In a robot's wrist, an idler gear turns on a ball bearing of 15 x 32 x 9 mm, and this pin holds that bearing. It stands in a reamed 12 mm hole, 15 mm deep, in the iron floor of the gear room. The bearing must lie from 2 to 11 mm above the floor, and its inner ring must not creep or lift. The gears on either side push the idler the same way, with 0.95 kN each at peak, so the pin takes 1.9 kN across its axis at the middle of the teeth, 8 mm above the floor. The room is full of grease and closes 24 mm above the floor. The order is for 3,000 pins a year.

The pin is a cantilever with a very short arm: the load acts 8 mm above the floor, so the moment is 1,900 x 8 = 15,200 N mm. The 12 mm shank is hollowed there by an M6 thread, and still sees only 15,200 / 159 = 96 MPa. 42CrMo4 bar, turned and then ground on its seats, has ample strength.

The shank is 12.03 mm, a press fit, and 14 mm long, so it does not bottom in its hole. A collar 19 mm across and 2 mm high sets the bearing's height and touches only its inner ring.

The journal is 14.98 mm, so the bearing slides on. It is 8.5 mm long and ends 0.5 mm below the ring's face. A washer under an M6 screw therefore clamps the ring and not the pin. The thread is 12 mm deep.

The model, in FreeCAD:

```python
"""Idler pin, upright on the Z axis; the gear room's floor is at z = 88."""

import FreeCAD as App
import Part
from FreeCAD import Vector

lead = 0.5
pin_fit = 0.03
ring_play = 0.02
train_floor = 88

pin_r = (12 + pin_fit) / 2
collar_r = 19 / 2
ring_r = (15 - ring_play) / 2
top = 98.5

# (r, z) along its outside, with a lead-in on each edge
idler_pin = [
    (0, 74),
    (pin_r - lead, 74),
    (pin_r, 74 + lead),
    (pin_r, train_floor),
    (collar_r - lead, train_floor),
    (collar_r, train_floor + lead),
    (collar_r, 90 - lead),
    (collar_r - lead, 90),
    (ring_r, 90),
    (ring_r, top - lead),
    (ring_r - lead, top),
    (0, top),
]

# M6 tapped hole in the upper end
d = 6
pitch = 1
depth = 12
drill = 5
drill_depth = depth + 1.6 * pitch
point = 0.3 * drill
idler_end = [
    (0, top + 1),
    (d / 2, top + 1),
    (d / 2, top - depth),
    (drill / 2, top - depth),
    (drill / 2, top - drill_depth),
    (0, top - drill_depth - point),
]


def turned(corners):
    """Revolves the (r, z) outline about the Z axis."""
    points = [Vector(r, 0, z) for r, z in corners]
    face = Part.Face(Part.makePolygon(points + points[:1]))
    return face.revolve(Vector(0, 0, 0), Vector(0, 0, 1), 360)


result = turned(idler_pin).cut(turned(idler_end))
Part.show(result)
```
